Customers bolt their tools to this output table of a 90 degree actuator: a 20 mm spigot, four M4 screws on a 29.5 mm circle, and a 3 mm pin at 15 mm radius, 22.5 degrees from one screw. It seats on a steel lever that has a 17.005 mm journal and M4 threads on an 11 mm circle at 0, 82, 180 and 278 degrees; from that seat, a bearing's inner ring lies 1.5 mm below, the fixed neck, 40.5 mm across, ends 1.5 mm above, and a rubber scraper wipes a 19.5 mm hub. Four bolts under it, at 15.9 mm radius and 45 degrees to the tool screws, must stay reachable. Loads are 40 N sideways, 0.7 N m of tilt and 6 N m when a stop is hit; users want to read the angle against a line on the neck, which faces 180 degrees on the table at one stop and 90 at the other, and buy 3,000 a year.

A light table leaves more of the stops' capacity for the tool, so I turn it from 6061. The disc is 9 mm thick and 40.3 mm at its widest, and runs 0.5 mm above the neck. Its full thickness is there for the M4 tool threads.

A 17.05 mm socket centres it on the journal. The four lever screws sit in a well below the 20 mm recess, so their heads stay under the spigot. Drawn to 3 N m, they hold about 12 N m by friction, twice the stop's blow. Their uneven spacing allows one position only.

The hub's skirt ends 0.1 mm above the bearing ring: it keeps the ring from creeping off without spoiling the seat. A cone on it opens the scraper's lip. Four 6 mm holes let a key through to the bolts below. The pin's slot is 5 mm long, along the radius, so it fixes the angle and leaves centring to the recess. A scale in 2 degree steps is engraved on the rim.

CAD program (build123d, mm):

```python
"""Table. z runs toward the tool; the seat on the lever is at z = 6.5."""

from math import cos, radians, sin, tan
from build123d import *

LEAD, BREAK = 0.3, 0.2                  # lead-in chamfer, broken edge
CLEAR = {1.6: 1.8, 2: 2.2, 2.5: 2.7, 3: 3.2, 4: 4.3}    # ISO 273, fine; medium for M1.6
DOWEL_D = 3
FRONT_W = 5
SKIRT_Z = FRONT_W + 0.1                 # the table seats on the lever; its skirt only keeps the pressed inner ring
TABLE_D, TABLE_PILOT_L, RIM_D, TABLE_UNDER, TABLE_TOP = 40, 4, 40.3, 8.5, 17.5
RECESS_D, RECESS_DEPTH, RECESS_LEAD, WELL_D, WELL_Z = 20, 2.5, 0.6, 18.5, 10.3
TABLE_HOLE_R, LOAD_M, ACCESS_D = 14.75, 4, 6
LOAD_ANGLES, ACCESS_ANGLES = (0, 90, 180, 270), (45, 135, 225, 315)
SLOT_R, SLOT_ANGLE, SLOT_L, SLOT_DEPTH = 15, 22.5, 5, 5
TABLE_M, TABLE_SCREW_R, TABLE_SCREW_ANGLES = 4, 5.5, (0, 82, 180, 278)      # uneven, so the table goes on one way only
TABLE_SOCKET_D = 17.05
SKIRT_D, SKIRT_LEAD = 18.4, 1.4                                             # the cone that opens the scraper's lip
SCALE_FROM, SCALE_TO, TICK_STEP, LONG_STEP = 30, 330, 2, 10
TICK_L, LONG_TICK_L, TICK_DEPTH, TICK_VEE = 1.8, 2.8, 0.18, 60
LEVER_D = 19.5
LEVER_TOP = 6.5


def polar(r, angle):
    return r * cos(radians(angle)), r * sin(radians(angle))


def circle_of(r, angles, z):
    return [(*polar(r, a), z) for a in angles]


def half_section(points):
    """The sketch to revolve about z, through (diameter, z) corners."""
    with BuildSketch(Plane.XZ) as sketch:
        with BuildLine():
            Polyline([(d / 2, z) for d, z in points], close=True)
        make_face()
    return sketch.sketch


def ticks(diameter, angles, z):
    """The vee sections of engraved lines on a rim."""
    spread = 2 * TICK_DEPTH * tan(radians(TICK_VEE / 2))
    r = diameter / 2
    with BuildSketch(Plane.XY.offset(z)) as sketch:
        with Locations([Rot(0, 0, a) for a in angles]):
            Polygon((r - TICK_DEPTH, 0), (r + TICK_DEPTH, -spread), (r + TICK_DEPTH, spread), align=None)
    return sketch.sketch


TABLE_RIM = [(TABLE_D - 2 * LEAD, TABLE_TOP), (TABLE_D, TABLE_TOP - LEAD), (TABLE_D, TABLE_TOP - TABLE_PILOT_L),
             (RIM_D, TABLE_TOP - TABLE_PILOT_L - (RIM_D - TABLE_D) / 2), (RIM_D, TABLE_UNDER)]
TABLE_RECESS = [(RECESS_D + 2 * RECESS_LEAD, TABLE_TOP), (RECESS_D, TABLE_TOP - RECESS_LEAD), (RECESS_D, TABLE_TOP - RECESS_DEPTH),
                (WELL_D, TABLE_TOP - RECESS_DEPTH), (WELL_D, WELL_Z)]
TABLE_HUB = [(SKIRT_D, SKIRT_Z), (LEVER_D, SKIRT_Z + SKIRT_LEAD), (LEVER_D, TABLE_UNDER)]
TABLE_SOCKET = [(TABLE_SOCKET_D + 2 * BREAK, SKIRT_Z), (TABLE_SOCKET_D, SKIRT_Z + BREAK), (TABLE_SOCKET_D, LEVER_TOP)]

with BuildPart() as table:
    revolve(half_section([*TABLE_RIM, *TABLE_HUB[::-1], *TABLE_SOCKET, (0, LEVER_TOP), (0, WELL_Z), *TABLE_RECESS[::-1]]), Axis.Z)
    with Locations(circle_of(TABLE_HOLE_R, LOAD_ANGLES, TABLE_TOP)):
        CounterSinkHole(LOAD_M / 2, (LOAD_M + BREAK) / 2, counter_sink_angle=90)
    with Locations(circle_of(TABLE_HOLE_R, ACCESS_ANGLES, TABLE_TOP)):      # a key reaches the bolts below through these
        Hole(ACCESS_D / 2)
    with Locations(circle_of(TABLE_SCREW_R, TABLE_SCREW_ANGLES, WELL_Z)):
        Hole(CLEAR[TABLE_M] / 2)
    with BuildSketch(Plane.XY.offset(TABLE_TOP)):
        with Locations(polar(SLOT_R, SLOT_ANGLE)):
            SlotOverall(SLOT_L, DOWEL_D, rotation=SLOT_ANGLE)
    extrude(amount=-SLOT_DEPTH, mode=Mode.SUBTRACT)
    degrees = range(SCALE_FROM, SCALE_TO + 1, TICK_STEP)
    extrude(ticks(RIM_D, [a for a in degrees if a % LONG_STEP], TABLE_UNDER), amount=TICK_L, mode=Mode.SUBTRACT)
    extrude(ticks(RIM_D, [a for a in degrees if not a % LONG_STEP], TABLE_UNDER), amount=LONG_TICK_L, mode=Mode.SUBTRACT)

result = table.part
```
